A powered door on a delivery robot swings on two cranks, one below and one above its compartment. One upright shaft must turn both together.

Heights from the lower crank's underside:
- Cranks at 0 to 6 mm and 183 to 189 mm. Each has a D-shaped seat, 10.00 mm across with its flat 3.48 mm from the centre, to be pressed on. An M4 screw and washer hold it from outside, and must clamp the crank, not the shaft's end.
- Plain bushes with a 12.03 mm bore at 6.3 to 16.3 mm and 148 to 158 mm.
- The gear's slip hub has a 12 mm bore and sits on the upper bush. Its M4 set screw is at 162.5 mm.
- The hub slips at 2.7 N m, shared by the cranks. Their pins are 238 mm out and should stay within 0.5 mm of each other.
- 2,000 a year, indoors, no regreasing.

Twist sets the diameter. The gear sits near the top, so half the torque travels 162 mm down to the lower crank. At 12 mm diameter, 1,350 × 162 / (79,000 × 2,015) is 0.0014 rad, or 0.3 mm at the pin.

I turn the shaft from C45 steel, mill the flats, grind it and blacken it. The body is 11.97 mm, to run in the bushes. It ends in shoulders at 6 and 183 mm, and the cranks are clamped against these. The spigots are 10.04 mm with flats at 3.5 mm, a heavy press in the D seats, with 0.04 mm of interference. Both flats face the same way, which lines up the cranks. Each spigot ends 0.4 mm under its crank's face, so the washer bears on the crank.

A third flat, 8 mm long, takes the hub's set screw, so that its mark can't jam the hub. Even with all the torque on one spigot, the stress is only about 24 MPa, taking it as 8.5 mm round with a 4 mm hole.

CAD program (OpenSCAD, mm):

```openscad
// Upper shaft.

$fn = 96;

TAP_DRILL = 3.3;  // for M4
BUSH_FLANGE = 1;
UPPER = [706, 895];
LINK_T = 6;
END_PLAY = 0.4;
// flats measured from the axis
SHAFT_D = 11.97;
SPIGOT_D = 10.04;
SHAFT_FLAT = 3.5;
GEAR_FLAT = 5;
HUB = 9;
SHAFT_THREAD = [4, 10];  // diameter, depth
BRACKET_HIGH = 32;
eps = 0.01;

h = UPPER[1] - UPPER[0];
screw = h - BRACKET_HIGH + BUSH_FLANGE + HUB / 2;

// From, to and distance from the axis: the two cranks' seats, and the flat for the slip hub's set screw.
shaft_flats = [
    [-eps, LINK_T, SHAFT_FLAT],
    [screw - 4, screw + 4, GEAR_FLAT],
    [h - LINK_T, h + eps, SHAFT_FLAT]
];

module block(x0, x1, y0, y1, z0, z1) {
    translate([x0, y0, z0])
        cube([x1 - x0, y1 - y0, z1 - z0]);
}

// A tapped hole upward from z = 0, with the tap drill's run-out beyond the thread.
module tapped_hole(thread, depth) {
    translate([0, 0, -eps])
        cylinder(d = thread, h = depth + eps);
    translate([0, 0, depth - eps])
        cylinder(d = TAP_DRILL, h = 4 + eps);
}

// A round bar, tapped at both ends.
module pillar(d, length, thread, depth, c = 0.5) {
    difference() {
        rotate_extrude()
            polygon([
                [0, 0], [d / 2 - c, 0], [d / 2, c],
                [d / 2, length - c], [d / 2 - c, length], [0, length]
            ]);
        tapped_hole(thread, depth);
        translate([0, 0, length])
            mirror([0, 0, 1])
                tapped_hole(thread, depth);
    }
}

module tube(d, bore, length) {
    linear_extrude(length)
        difference() {
            circle(d = d);
            circle(d = bore);
        }
}

difference() {
    union() {
        translate([0, 0, END_PLAY])
            pillar(SPIGOT_D, h - 2 * END_PLAY, SHAFT_THREAD[0], SHAFT_THREAD[1]);
        // the cranks are clamped on its shoulders
        translate([0, 0, LINK_T])
            tube(SHAFT_D, SPIGOT_D - 1, h - 2 * LINK_T);
    }
    for (f = shaft_flats)
        block(f[2], 6, -6, 6, f[0], f[1]);
}
```
